A street sweeper lifts a wheeled bin by its rim between two arms. Lower down, this part steadies the bin's body so that it doesn't swing or rattle.

Datum: x from the front end of the supporting finger, y from the bin's centre plane, in mm.

- The finger is a level steel plate, 480 long, reaching inward to y = 140. Its cut-out clears the bin by 5 all round.
- The bin at this height: front face at x = 27, rear face at x = 442, sides at y = ±187, corner radius 30. It tapers slightly downward.
- The arm's upright wall stands at y = 211.
- Closing force: 400 N a side. Each arm closes until it presses this hard, and stops there.
- Bins vary by a few millimetres, are wet and dirty, and mustn't be scratched.
- Sun, frost and washing.
- One for each side; 200 a year.

Rubber is the simple way to hold a bin firmly without scratching it. The pad is cut to the bin's own outline at this height, while the steel finger keeps 5 mm away. The rubber therefore stands 5 mm proud, which keeps steel off plastic. It isn't what takes up the bin's width: the arms do that, as each closes until it presses with 400 N. Lengthwise the rubber must yield: a bin 3 mm too long squeezes each end by 1.5 mm.

It is a flat C, 480 × 70 × 10 mm. The long side bears on the bin's flank, and the two ends reach about 47 mm round its corners, which stops the bin from sliding fore and aft. Along the 355 mm straight part, 400 N gives 400 / (355 × 10) = 0.11 MPa, gentle on a thin bin wall. The rubber is 23 mm wide there; with a modulus of about 4 MPa, at 60 Shore A, it yields some 0.11 / 4 × 23 = 0.6 mm, so the steel stays more than 4 mm away.

EPDM stands sun, frost and water. Die cutting from 10 mm sheet needs only a simple knife. The pad is glued to the finger's top face and ends 1 mm short of the arm's wall. Being flat, the same piece turns over for the other side.

The model, in OpenSCAD:

```openscad
// Grip pad. It stands 5 mm proud of the finger, to keep steel off the bin. Here the finger's front end lies at x = 110, and z = 0 is the middle of the pad's thickness.

$fn = 96;
eps = 0.01;

BIN_H = 865;
BIN_LIFT = 140;
BIN_FOOT = [183, 535, 160];
BIN_MOUTH = [100, 565, 208];
GRIP_Y = 211;
GRIP_Z = [620, 975];

module rect(u0, u1, v0, v1, radius) {
    offset(r = radius)
        offset(delta = -radius)
            translate([u0, v0])
                square([u1 - u0, v1 - v0]);
}

module bin_section(z) {
    section = BIN_FOOT + (BIN_MOUTH - BIN_FOOT) * z / BIN_H;
    front = section[0];
    rear = section[1];
    half = section[2];
    rect(front, rear, -half, half, 30);
}

module rubber() {
    difference() {
        translate([0, 0, -5])
            linear_extrude(height = 10)
                rect(110, 590, 140, GRIP_Y - 1, 12);
        translate([0, 0, -5 - eps])
            linear_extrude(height = 10 + 2 * eps)
                bin_section(GRIP_Z[0] - BIN_LIFT);
    }
}

rubber();
```
